A patrol robot charges through three flat copper blades that slide 40 mm out of its tail. This part keeps rain out where they leave. It lies between the end of a metal nose, 150 x 25 mm, and a 5 mm plastic guide plate of the same outline, with a gap of 0.8 mm between them. From the centre of that face, the blades, 12 x 3 mm with the long side level, pass at 0 and ±19 mm. The guide's slots leave each blade 0.3 mm of play on every side. M5 screws pass at ±41 mm, and M8 sensors with nuts 13 mm across flats stand at ±62 mm. Behind the part the nose has an opening of 62 x 13 mm. Parked blades still reach 4.4 mm beyond the part, and their end corners have a 4 mm radius. The actuator pushes all three with 50 N, so drag must stay small. We need 100 a year, for outdoor use.

The seal has to touch all round three moving blades and also close the joint between nose and guide. One flat piece of 1 mm EPDM can do both: the 0.8 mm gap squeezes it by a fifth, and the rubber stands rain and sun.

Each slot is 11 x 2 mm, so the rubber grips a centred 12 x 3 mm blade by 0.5 mm on every side, and still by 0.2 mm on the far side of a blade that lies hard over, 0.3 mm off centre in the guide. A squeeze of only 0.1 mm would drag less, but there it would leave a gap of 0.2 mm, and rain would get in. To keep the drag low, the rubber is a soft EPDM of 40 Shore A. At a modulus of 1.5 MPa, with 5 to 7 mm of free rubber round the blades, it presses on all three with about 15 N, so even at a friction of 1 the drag takes under a third of the 50 N. The parked blades still fill the slots at full width, because their rounded corners begin beyond the rubber.

The holes at ±62 mm are 16 mm wide, to clear nuts that measure 15 mm over their corners. Screw holes are 5 mm, close on the M5 screws, to keep the slots centred: in 5.5 mm holes the seal could lie 0.25 mm off, and a blade hard over would lose its last 0.2 mm of grip. The outline follows the nose, with 2 mm corners. Laser cutting from sheet needs no tool and holds the narrow slots.

The model, in FreeCAD:

```python
"""Blade seal."""

import FreeCAD as App
import Part
from FreeCAD import Vector

GASKET = 1


def both(size):
    return (size, -size)


BLADE_PITCH = 19
BLADE_W = 12
BLADE_T = 3
BLADE_GUIDE = (150, 25)
BLADE_GUIDE_SCREW_X = 41
BLADE_SQUEEZE = 0.5  # on each side, in EPDM of 40 Shore A; a blade hard over in the guide, 0.3 off centre, keeps 0.2
DOCK_X = 62
DOCK_WELL = 16
BLADE_XS = (-BLADE_PITCH, 0, BLADE_PITCH)
BLADE_SEAL_HOLE = 5  # close on the M5 screws, which centre the slots

thickness = GASKET
play = -BLADE_SQUEEZE

length, width = BLADE_GUIDE
plate = Part.makeBox(length, width, thickness, Vector(-length / 2, -width / 2, 0))
plate = plate.makeFillet(2, [e for e in plate.Edges if e.BoundBox.ZLength > thickness / 2])

slot_l = BLADE_W + 2 * play
slot_w = BLADE_T + 2 * play
cuts = [Part.makeBox(slot_l, slot_w, thickness + 2, Vector(x - slot_l / 2, -slot_w / 2, -1)) for x in BLADE_XS]
cuts += [Part.makeCylinder(DOCK_WELL / 2, thickness + 2, Vector(x, 0, -1)) for x in both(DOCK_X)]
cuts += [Part.makeCylinder(BLADE_SEAL_HOLE / 2, thickness + 2, Vector(x, 0, -1)) for x in both(BLADE_GUIDE_SCREW_X)]

result = plate.cut(cuts)
Part.show(result)
```
